We need the front panel of the housing at each end of a driverless port vehicle, 120 a year. It keeps rain and spray off the equipment behind and carries no load beyond a person leaning on it.

Heights are from the ground. The panel stands upright from 560 mm and leans back from 1,580, to end at 1,720 mm, 116 mm behind its front plane. Corner sheets with the same profile meet it 1,030 mm either side of the middle, turned by 45° in plan. Two shelves touch its back at 898 and 1,540 mm, and it is fixed to them.

A laser scanner in the middle, at about 770 mm, must see out forwards and well to both sides. Its hood, 480 mm wide and with its top at 865 mm, reaches out through the panel to 50 mm in front of the front plane. Two tow eyes, 560 mm either side and 715 to 855 mm high, must stay reachable. A sprung bumper, whose top is at 680 mm, can come within 10 mm of the front plane, so nothing on the panel may stand proud of it.

One opening serves the scanner and both tow eyes. It runs out through the foot of the sheet, 1,920 mm wide there and 1,600 at its top, 890 mm above the ground. The slanted ends leave the scanner a wide view, and 60 mm radii in the upper corners keep cracks from starting there.

The sheet is 4 mm mild steel, laser-cut with the opening in it and bent once, at the brow, with an inner radius of 6. The shelves stiffen it from behind, so it needs no ribs, and welding to them leaves the front plane smooth for the bumper.

Both the upright part and the brow must meet corner sheets that turn away by 45°. In plan the brow's side edges therefore run in at half that angle, and it narrows by about 47 mm a side towards its top. The laser cuts every edge square to the sheet, so the upright's side edges aren't bevelled; they stop 3 mm short of the corner line, which leaves an open seam for the sealing weld.

The part in CadQuery (millimetres):

```python
"""Nose front."""

import math
import cadquery as cq

WALK_Z = 1720
NOSE_Y = 1030
NOSE_T = 4
NOSE_BEND = 6
NOSE_FOOT_Z = 560
KNEE_Z, BROW_RUN = 1580, 116
BROW_RISE = WALK_Z - KNEE_Z
RECESS_Z, RECESS_TOP_Y, RECESS_FOOT_Y = 890, 800, 960


def nose_sheet(width, foot_z, mitre):
    """An upright sheet whose top leans in as the brow. X across, Y up from the knee, Z outward; mitre is the angle of its two edges in plan."""
    slope = math.hypot(BROW_RISE, BROW_RUN)
    lean = math.atan2(BROW_RUN, BROW_RISE)
    foot = foot_z - KNEE_Z
    inner_knee = (-NOSE_T * math.tan(lean / 2), -NOSE_T)
    edge = [
        (width / 2 - 0.3 - (s * math.sin(lean) + NOSE_T * math.cos(lean)) * math.tan(math.radians(mitre)), s)
        for s in (5, slope + 1)
    ]

    sheet = (
        cq.Workplane("YZ")
        .polyline([
            (foot, 0),
            (0, 0),
            (BROW_RISE, -BROW_RUN),
            (BROW_RISE - NOSE_T * math.sin(lean), -BROW_RUN - NOSE_T * math.cos(lean)),
            inner_knee,
            (foot, -NOSE_T),
        ])
        .close()
        .extrude(edge[0][0], both=True)
        .edges(cq.selectors.NearestToPointSelector((0, 0, 0)))
        .fillet(NOSE_BEND + NOSE_T)
        .edges(cq.selectors.NearestToPointSelector((0, *inner_knee)))
        .fillet(NOSE_BEND)
    )

    brow = cq.Plane(origin=(0, 0, 0), xDir=(1, 0, 0), normal=(0, BROW_RUN, BROW_RISE))
    waste = (
        cq.Workplane(brow)
        .polyline([*edge, (width, edge[1][1]), (width, edge[0][1])])
        .close()
        .extrude(2 * NOSE_T, both=True)
    )
    return sheet.cut(waste).cut(waste.mirror("YZ"))


low, high = NOSE_FOOT_Z - KNEE_Z, RECESS_Z - KNEE_Z
recess = (
    cq.Workplane("XY")
    .polyline([(-RECESS_FOOT_Y, low), (RECESS_FOOT_Y, low), (RECESS_TOP_Y, high), (-RECESS_TOP_Y, high)])
    .close()
    .extrude(-NOSE_T)
    .edges("|Z")
    .edges(">Y")
    .fillet(60)
)

result = nose_sheet(2 * NOSE_Y, NOSE_FOOT_Z, 22.5).cut(recess)
```
